In a robot arm's shoulder, the greased side of a strain wave reducer must be closed off from a dry brake, and the fast rotor shaft has to be held central and endwise there. This part does both, for 25 arms a year. Take the reducer's rear face as 0, outward positive. The housing's bore is 62 mm, and ten M3 screws on a 56 mm circle pass through into the reducer and housing. The wave generator, 40.8 mm across, projects to 2 mm. A shaft seal (8 × 12 × 3) fits from 3.5 mm and a 686 bearing (6 × 13 × 5) from 7 to 12 mm. The 44 mm brake sits at 12 mm on three M2.5 screws on a 37 mm circle and holds 0.5 N m. A cover's 52 mm bore surrounds it. The shaft turns at 500 rpm.

Concentricity decides this part: the small bearing has to run true to the reducer. It is therefore turned from 6061-T6, with its rim and the bearing's seat cut in one set-up. The rim is 61.98 mm and locates in the same 62 mm bore as the reducer.

The flange is 5 mm thick and uses the reducer's own ten screws, so it needs no extra fixing. Behind it a 49 mm boss rises to 12 mm. That clears the M3 heads, whose inner edge is at 50.5 mm diameter, and fits the 52 mm cover.

On the greased side a 43 mm recess, 3.5 mm deep, gives the wave generator room. A 12 mm bore takes the seal and leaves a 0.5 mm shoulder for the bearing's outer ring. The brake's flat back closes the seat from the other side, so no circlip is needed.

The brake's 0.5 N m at 18.5 mm is 27 N over three M2.5 threads, and 4.5 mm of depth is ample.

CAD program (FreeCAD, mm):

```python
"""Bearing plate. It shares the reducer's bore and screws, so its bearing centres the wave generator.
Y is the rotor's axis: the reducer's rear face lies at Y = -50, and outward is -Y."""

import math
import FreeCAD as App
import Part
from FreeCAD import Vector

REDUCER_D = 62
REDUCER_FACE = 30
REDUCER_L = 20
REDUCER_PCD = 56
BRAKE_Y = (-71, -62)
PITCH = {2: 0.4, 2.5: 0.45, 3: 0.5, 4: 0.7, 5: 0.8, 6: 1, 8: 1.25, 10: 1, 12: 1.75, 16: 1.5}
CLEARANCE = {2: 2.4, 2.5: 2.9, 3: 3.4, 4: 4.5, 5: 5.5, 6: 6.6, 8: 9, 12: 13.5}
BEARINGS = {"686": (6, 13, 5), "688": (8, 16, 5), "6900": (10, 22, 6), "6001": (12, 28, 8), "6004": (20, 42, 12),
            "6706": (30, 37, 4), "6807": (35, 47, 7), "6810": (50, 65, 7)}
LEAD_IN = 0.5
PILOT_PLAY = 0.02
PRESS = 0.02
Y = Vector(0, 1, 0)


def polar(radius, degrees):
    return radius * math.cos(math.radians(degrees)), radius * math.sin(math.radians(degrees))


def ring(pcd, count, start=0):
    return [polar(pcd / 2, start + 360 * k / count) for k in range(count)]


def on_y(y, points, way=1):
    """Places (point, outward direction) on the plane at y."""
    return [(Vector(u, y, v), way) for u, v in points]


ORIGIN = [(0, 0)]


def turned(*profile):
    """Revolves a section given as (diameter, position along Y)."""
    points = [Vector(d / 2, along, 0) for d, along in profile]
    face = Part.Face(Part.makePolygon(points + points[:1]))
    return face.revolve(Vector(0, 0, 0), Y, 360)


def shaft_profile(*steps):
    """A solid shaft's section from steps (diameter, from, to), with a lead-in at both ends."""
    points = [point for d, start, end in steps for point in ((d, start), (d, end))]
    (d0, z0), (d1, z1) = points[0], points[-1]
    return [(0, z0), (d0 - 2 * LEAD_IN, z0), (d0, z0 + LEAD_IN), *points[1:-1], (d1, z1 - LEAD_IN), (d1 - 2 * LEAD_IN, z1), (0, z1)]


def bored(shape, places, *steps):
    """Cuts a round hole at each place; its section is (diameter, depth)."""
    for point, way in places:
        section = [(d, -way * depth) for d, depth in steps]
        tool = turned((0, section[0][1]), *section, (0, section[-1][1]))
        shape = shape.cut(tool.translated(point))
    return shape


def hole(shape, places, d, depth):
    return bored(shape, places, (d, 0), (d, depth))


def seat(shape, places, d, depth):
    return bored(shape, places, (d + 2 * LEAD_IN, 0), (d, LEAD_IN), (d, depth))


def clear(shape, places, thread, depth):
    return hole(shape, places, CLEARANCE[thread], depth)


def tapped(shape, places, thread, depth):
    core = thread - PITCH[thread]
    return bored(shape, places, (thread, 0), (thread, depth), (core, depth), (core, depth + 2 * PITCH[thread]))


REDUCER_SCREWS = ring(REDUCER_PCD, 10, 18)
BRAKE_SCREWS = ring(37, 3, 90)
REDUCER_END = -REDUCER_FACE - REDUCER_L
WAVE_Y = (-52, -42.5)
PLATE_FLANGE_Y, ROTOR_SEAL, ROTOR_SEAL_Y = REDUCER_END - 5, (8, 12, 3), WAVE_Y[0] - 1.5

_, outside, width = BEARINGS["686"]
plate = turned(*shaft_profile((49, BRAKE_Y[1], PLATE_FLANGE_Y), (REDUCER_D - PILOT_PLAY, PLATE_FLANGE_Y, REDUCER_END)))
plate = hole(plate, on_y(REDUCER_END, ORIGIN), 43, REDUCER_END - ROTOR_SEAL_Y)
plate = seat(plate, on_y(BRAKE_Y[1], ORIGIN, -1), outside - PRESS / 2, width)  # the brake's back shuts the outer ring in
plate = hole(plate, on_y(ROTOR_SEAL_Y, ORIGIN), ROTOR_SEAL[1], ROTOR_SEAL_Y - BRAKE_Y[1])
plate = clear(plate, on_y(REDUCER_END, REDUCER_SCREWS), 3, REDUCER_END - PLATE_FLANGE_Y)
plate = tapped(plate, on_y(BRAKE_Y[1], BRAKE_SCREWS, -1), 2.5, 4.5)

result = plate
Part.show(result)
```
